A hobby servo turns a robot car's distance sensor from side to side. This piece joins the servo's output to the sensor's bracket. Heights are from the top of the servo case, in mm; the origin is on its axis.

- Output: 20-tooth spline, 4.9 across the tips and 4.4 at the roots, ending at 7.2. The boss round it ends at 4.0. It has an M2 thread down its middle for an M2 x 6 screw.
- Bracket: flat acrylic foot, 2 thick, underside at 16.2. Tapping screws 2.2 x 6.5 pass through it at (±5.3, -6.5). Its back edge crosses the axis, and a half-round notch of radius 2.5 there lets a screwdriver past.
- The servo may stall at 130 N mm. The head weighs under 20 g and swings 180 degrees.
- The head must come off with a screwdriver.
- 20,000 a year.

Twenty fine spline teeth and two screw bosses in one small piece call for moulding. I use nylon 6, which is tough enough for the spline and holds tapping screws well.

A hub 7.4 mm across rises from 4.3, just above the servo's boss, and widens to 8.6 under the bracket at 16.2. Its lower 2.9 mm are the splined socket. At stall the teeth push with 130 / 2.33 = 56 N on about 14.5 mm², or 4 MPa.

Above the socket is a floor 1.4 mm thick. The M2 screw's head sits on it at the bottom of a well, 4.4 mm wide, that the driver reaches through the bracket's notch. The screw goes 4.6 mm into the output.

Two arms, 3 mm thick, lead to the bracket's screws. Their bosses are 5.5 mm deep with 1.7 mm pilots, so the 4.5 mm of screw below the foot lies wholly inside. Its point takes up about 1.7 mm, and the other 2.8 mm of full thread is ample for a head under 20 g.

The model, in CadQuery:

```python
"""Horn. In the servo's frame: splined hub and two arms with screw bosses."""

from math import atan2, cos, degrees, hypot, pi, sin
import cadquery as cq

SHEET = 2.5
TYRE_R = 33
PILLAR_L = 30
M2_HOLE = 2.3
DRAFT = 0.6
CASE_HALF_H = 11.5
CASE_FOOT_H = 1.5
LOWER_TOP = TYRE_R - CASE_HALF_H - CASE_FOOT_H
UPPER_UNDER = LOWER_TOP + PILLAR_L
UPPER_TOP = UPPER_UNDER + SHEET
SERVO_EAR_DROP = 4.3
SPLINE_D, SPLINE_ROOT, SPLINE_TEETH, SPLINE_TOP = 4.9, 4.4, 20, 7.2
STANDOFF_L = 6
SERVO_Z = UPPER_UNDER - STANDOFF_L + SERVO_EAR_DROP
FOOT_Z = UPPER_TOP + 12
HORN_START, HORN_HUB_D, HORN_T, HORN_BOSS, HORN_SEAT = 4.3, 7.4, 3, (4.6, 4.5), 8.6
HORN_SCREW_AT, HORN_WELL_R = (5.3, -6.5), 2.2


def polar(r, angle):
    return r * cos(angle), r * sin(angle)


def spline_outline(grow=0.0):
    """Hobby servo spline, 20 teeth on 4.9 mm."""
    return [polar(((SPLINE_ROOT if k % 4 > 1 else SPLINE_D) + grow) / 2, k * pi / (2 * SPLINE_TEETH)) for k in range(4 * SPLINE_TEETH)]


def level(z):
    return cq.Workplane("XY", origin=(0, 0, z))


def horn_plate(z):
    plate = level(z).circle(HORN_HUB_D / 2 + 0.6).extrude(-HORN_T)
    width = HORN_BOSS[0] + 0.6
    for side in (-1, 1):
        x, y = side * HORN_SCREW_AT[0], HORN_SCREW_AT[1]
        arm = level(z).center(x / 2, y / 2).slot2D(hypot(x, y) + width, width, degrees(atan2(y, x))).extrude(-HORN_T)
        plate = plate.union(arm)
    return plate


top = FOOT_Z - SERVO_Z
screws = [(side * HORN_SCREW_AT[0], HORN_SCREW_AT[1]) for side in (-1, 1)]

hub = level(top - HORN_T).circle(HORN_HUB_D / 2).extrude(HORN_START + HORN_T - top, taper=DRAFT)
bosses = level(top - HORN_T).pushPoints(screws).circle(HORN_BOSS[0] / 2).extrude(HORN_T - HORN_BOSS[1] - 1, taper=DRAFT)
spline = level(HORN_START).polyline(spline_outline(0.04)).close().extrude(SPLINE_TOP - HORN_START)
well = level(HORN_SEAT).circle(HORN_WELL_R).extrude(top - HORN_SEAT, taper=-DRAFT)

horn = (
    horn_plate(top)
    .union(hub)
    .union(bosses)
    .cut(spline)
    .cut(well)
    .cut(level(0).circle(M2_HOLE / 2).extrude(top))
    .cut(level(0).pushPoints(screws).circle(0.85).extrude(top))
)

result = horn
```
